We need the infill for the side of a traditional painted dresser. It closes an opening 352 mm wide and 563 mm high, measured from the opening's lower front corner.

The posts at either side have grooves 10 mm deep. The rails above and below have grooves 8 mm deep. All are 15.2 mm wide. On the inside, two blocks 50 mm high are glued across the full width, centred 172 and 367 mm up, so that face must be flat.

Besides closing the side, it keeps the case from leaning forward or back: allow for 100 N of push along its top. Rooms go from dry in winter to damp in summer, and the joints must not open or the paint crack. The outside is in full view and should not look like a bare board. 4,000 a year.

Solid wood this wide would swell and shrink in its grooves, so I use 15 mm MDF. It can then be glued on all four edges, which makes it a shear plate for the case. It is sawn to 371 × 578 mm and so enters the posts by 9.5 mm and the rails by 7.5 mm, with 0.5 mm left at each groove floor.

To give the outside some relief, a router sinks a field of 268 × 507 mm by 7 mm. That leaves a visible border 42 mm wide at the sides and 28 mm at top and bottom. The field's corners keep a 3 mm cutter radius, and the border's inner edge is rounded to 3 mm so that paint holds on it.

The remaining 8 mm is ample: 100 N over 352 × 8 mm is 0.04 MPa. The inner face stays flat for the blocks.

The model, in FreeCAD:

```python
"""End panel. The origin is the middle of its outer face, which lies at z = 0; the inner face is at z = -15.
Its height runs along X, with the opening's lower edge at x = -281.5, and its width along Y."""

import FreeCAD as App
import Part
from FreeCAD import Vector

HEIGHT, TOP_T = 835, 22
CASE_D = 452
POST = 50
CASE_TOP = HEIGHT - TOP_T
END_RAIL_Z, END_RAIL_H = 178, 54
PANEL_T = 15
BORDER_W = 42
BORDER_H = 28
FIELD_DEPTH = 7
BORDER_R = 3
GROOVE_DEPTH = 10
END_GROOVE_DEPTH = 8
CORNER_R = 3
END_SPAN = CASE_D - 2 * POST
TENON_L = GROOVE_DEPTH - 0.5
RAIL_T = 18
TOP_RAIL_Z = CASE_TOP - RAIL_T
OPENING_H = TOP_RAIL_Z - END_RAIL_Z - END_RAIL_H
PANEL_W, PANEL_H = END_SPAN + 2 * TENON_L, OPENING_H + 2 * (END_GROOVE_DEPTH - 0.5)
FIELD_W, FIELD_H = END_SPAN - 2 * BORDER_W, OPENING_H - 2 * BORDER_H

field = Part.makeBox(FIELD_H, FIELD_W, FIELD_DEPTH, Vector(-FIELD_H / 2, -FIELD_W / 2, -FIELD_DEPTH))
corners = [e for e in field.Edges if e.BoundBox.ZLength > FIELD_DEPTH / 2]
field = field.makeFillet(CORNER_R, corners)  # the corners keep the cutter's radius

panel = Part.makeBox(PANEL_H, PANEL_W, PANEL_T, Vector(-PANEL_H / 2, -PANEL_W / 2, -PANEL_T))
panel = panel.cut(field)

# round the rim of the field
rim = []
for edge in panel.Edges:
    c = edge.CenterOfMass
    if abs(c.z) < 0.01 and abs(c.x) < FIELD_H / 2 + 1 and abs(c.y) < FIELD_W / 2 + 1:
        rim.append(edge)
panel = panel.makeFillet(BORDER_R, rim)

result = panel
Part.show(result)
```
